The middle housing of a small servo motor. It holds the stator, joins two end brackets and carries off about 30 W. Datum: motor axis, z = 0 at the rear end; length 52 mm.

- Stator ring: 56.1 mm outside, steel, from z 21.5 to 47.5. It must stay tight at 100 °C against 1.91 N m. A groove 2.1 wide in its back, at +X, fixes its angle. The resin round its coil ends is up to 54.4 across behind the ring and 52.2 in front.
- Rear bracket: spigot 54.96, 3.5 long. Front bracket: spigot 57.03, 3.5 long. Both carry O-rings.
- Four M3 screws run end to end on a 62.5 circle, at 58° from +X and every 90°.
- Four M4 screw heads, 7 mm, and their key pass outside, on a 70 circle at 45°.
- On the flat +Y side: a plug, 12.6 × 4, enters at z 12.8. M2.5 screws at (x, z) = (-12, 18), (12, 6) and (-13.5, 6).
- Section within 60 × 60 mm.
- 50,000 a year.

Everything outside runs straight from end to end, so the frame is a 6063-T6 extrusion. The section already has the corner reliefs, 4.4 mm in radius, and the screw channels. These are 3.8 mm wide for M3, because extruded holes stray.

One holding bores all three diameters, so the brackets and the stator share an axis: 55 at the rear, 56 for the stator, 57 in front. The step at z 21.5 is the stator's stop. The stator is 0.1 mm larger than its seat. Tolerances take about 0.025 of that and expansion at 100 °C takes 0.051, so it stays tight. The fit opens the front register by about 0.05, which gives the 57.03 spigot its clearance.

A reamed 2 mm hole at +X, z 41.5, takes a dowel for the stator's groove. The plug's window is 15 × 5 with 2 mm corners, for an end mill. The outlet screws stand 12 mm or more off the middle, where the wall is over 5 mm deep for their threads.

CAD program (CadQuery, mm):

```python
"""Frame. An extrusion, bored for the stator and both spigots"""

import math
import cadquery as cq

COVER_L = 24.5
REAR_L = 8
FRAME_L = 52
FRAME_Z = COVER_L + REAR_L
FLANGE = 60
MOUNT_PCD = 70
FLANGE_T = 6.5
TIE_PCD = 62.5
TIE_TURN = 13
TIE_CHANNEL = 3.8  # in the frame, where it is extruded and strays more
RELIEF_R, BODY_R = 4.4, 1.5  # corner reliefs for the mounting screws and their key
LEAD_IN = 0.5  # on bores, spigots and shaft ends
FRONT_SPIGOT_D, REGISTER_L = 57, 3.8  # the front spigot is wider than the stator, so that it clears the resin
M25 = 2.5
STATOR_D = 56
STACK_Z = 54
FRAME_BORE = 55  # behind the stator's shoulder
DOWEL_D = 2
DOWEL_L = 3
DOWEL_Z = 74
PHASE_Z = 45.3
OUTLET_FRONT = 56
OUTLET_L = 23
OUTLET_SCREW_X = 12
OUTLET_SCREW_Y = 6
WINDOW_W, WINDOW_L, WINDOW_R = 15, 5, 2  # in the frame, for the phase plug
EARTH_X = 13.5
OUTLET_Z = OUTLET_FRONT - OUTLET_L / 2


def polar(radius, angle):
    return radius * math.cos(math.radians(angle)), radius * math.sin(math.radians(angle))


TIES = [polar(TIE_PCD / 2, 45 + TIE_TURN + 90 * k) for k in range(4)]
MOUNTS = [polar(MOUNT_PCD / 2, 45 + 90 * k) for k in range(4)]
OUTLET_SCREWS = [(OUTLET_SCREW_X, OUTLET_SCREW_Y), (-OUTLET_SCREW_X, -OUTLET_SCREW_Y)]
EARTH = (EARTH_X, -OUTLET_SCREW_Y)


def on_side(edge, size=FLANGE):
    """Whether an upright edge lies on the sides of the square."""
    return max(abs(edge.Center().x), abs(edge.Center().y)) > size / 2 - 0.01


def body(size=FLANGE):
    """The square of the body, with its corners relieved."""
    pitch = 2 * (MOUNTS[0][0] - RELIEF_R) + FLANGE_T * 4
    reliefs = cq.Workplane("XY").rarray(pitch, pitch, 2, 2).rect(FLANGE_T * 4, FLANGE_T * 4).extrude(FRAME_L)
    return (
        cq.Workplane("XY")
        .rect(size, size)
        .extrude(FRAME_L)
        .cut(reliefs)
        .edges("|Z")
        .filter(lambda e: not on_side(e, size))
        .fillet(RELIEF_R)
        .edges("|Z")
        .filter(lambda e: on_side(e, size))
        .fillet(BODY_R)
    )


def frame_bore():
    """(radius, z) from the front end to the stator's shoulder: the front bracket's register, then the stator's seat."""
    register, seat, step = FRONT_SPIGOT_D / 2, STATOR_D / 2, FRAME_L - REGISTER_L
    return [(register + 0.3, FRAME_L), (register, FRAME_L - LEAD_IN), (register, step), (seat + 0.3, step), (seat, step - LEAD_IN), (seat, STACK_Z - FRAME_Z), (FRAME_BORE / 2, STACK_Z - FRAME_Z)]


bore = (
    cq.Workplane("XZ")
    .polyline([(0, FRAME_L), *frame_bore(), (FRAME_BORE / 2, LEAD_IN), (FRAME_BORE / 2 + 0.3, 0), (0, 0)])
    .close()
    .revolve(360, (0, 0), (0, 1))
)
ties = cq.Workplane("XY").pushPoints(TIES).circle(TIE_CHANNEL / 2).extrude(FRAME_L)

flat = cq.Plane(origin=(0, FLANGE / 2, OUTLET_Z - FRAME_Z), xDir=(-1, 0, 0), normal=(0, 1, 0))
window = (
    cq.Workplane(flat)
    .center(0, PHASE_Z - OUTLET_Z)
    .rect(WINDOW_W, WINDOW_L)
    .extrude(-FLANGE / 4)
    .edges("|Y")
    .fillet(WINDOW_R)
)
screws = cq.Workplane(flat).pushPoints([*OUTLET_SCREWS, EARTH]).circle(M25 / 2).extrude(-FLANGE / 4)
dowel = cq.Workplane("YZ", origin=(FLANGE / 2, 0, DOWEL_Z - FRAME_Z)).circle(DOWEL_D / 2).extrude(-DOWEL_L)

result = body().cut(bore).cut(ties).cut(window).cut(screws).cut(dowel)
```
